- Seals the bottom lid of a gas sensor box on a patrol robot against splashes (IP54).
- Box rim: 72 × 76 mm outside, corners of radius 4 mm, walls 2.5 mm, with a round boss of 11 mm for each lid screw.
- Lid screws: 2.9 mm, at (±29, ±31) mm from the centre.
- Gap between lid and box when closed: 0.8 mm.
- The gas cells are fixed to the lid and pass through as it goes on. Their foot is 52 mm wide and reaches 22 mm from the centre; their holder is 40 mm wide and reaches 31 mm with its foam, while the lid is held 5 mm back.
- Box and lid are printed plastic, not perfectly flat, and are opened when cells are changed.
- Damp air with traces of ammonia and hydrogen sulphide, -10 to 45 °C.
- 60 a year.

Rubber suits a joint that is opened again and again, and EPDM stands damp and ammonia. A flat gasket can be cut from 1 mm sheet, without a mould. Closed to 0.8 mm it is squeezed by 20 %, which takes up small unevenness in the printed faces.

The gasket bears on some 1000 mm² of wall and bosses. Common sheet of 60 Shore A would press there with about 2.4 MPa, or 600 N on each of the four small screws. That is too near the 1000 N or so at which a 2.9 mm screw, with under 6 mm of thread, tears out of printed plastic. So the sheet must be soft, 40 Shore A: it has about half the stiffness and asks some 300 N of each screw.

The outline matches the box, 72 × 76 mm. The rim is 4 mm wide, 1.5 mm more than the wall under it, all on the inside. The screws have 0.2 mm of play to each side in the gasket's holes, so at least 2.3 mm of the 2.5 mm wall stays covered.

The opening has its corners clipped by 14 mm. That keeps 4 mm of rubber on the inner side of each 3.3 mm screw hole, so the seal runs inside the screws as well as outside them. The cells still pass through the middle.

The part in CadQuery (millimetres):

```python
"""Sensor gasket."""

import cadquery as cq


def corners(dx, dy, x=0, y=0):
    """Four spots, dx and dy to each side of a middle."""
    return [(x + i * dx, y + j * dy) for i in (-1, 1) for j in (-1, 1)]


BOX = (72, 76, 67)
LID_SCREWS = corners(29, 31)
SEAL_T = 1


def flip(spots, u=-1, v=1):
    return [(u * a, v * b) for a, b in spots]


def clipped(half_x, half_y, clip):
    """A rectangle with its corners cut off at 45 degrees."""
    quarter = [(half_x, half_y - clip), (half_x - clip, half_y)]
    return quarter + flip(quarter[::-1]) + flip(quarter, -1, -1) + flip(quarter[::-1], 1, -1)


opening = (
    cq.Workplane("XY")
    .polyline(clipped(BOX[0] / 2 - 4, BOX[1] / 2 - 4, 14))
    .close()
    .extrude(SEAL_T)
    .edges("|Z")
    .fillet(2)
)

gasket = (
    cq.Workplane("XY")
    .box(BOX[0], BOX[1], SEAL_T, centered=(True, True, False))
    .edges("|Z")
    .fillet(4)
    .cut(opening)
    .faces(">Z")
    .workplane(origin=(0, 0, SEAL_T))
    .pushPoints(LID_SCREWS)
    .hole(3.3)
)

result = gasket
```
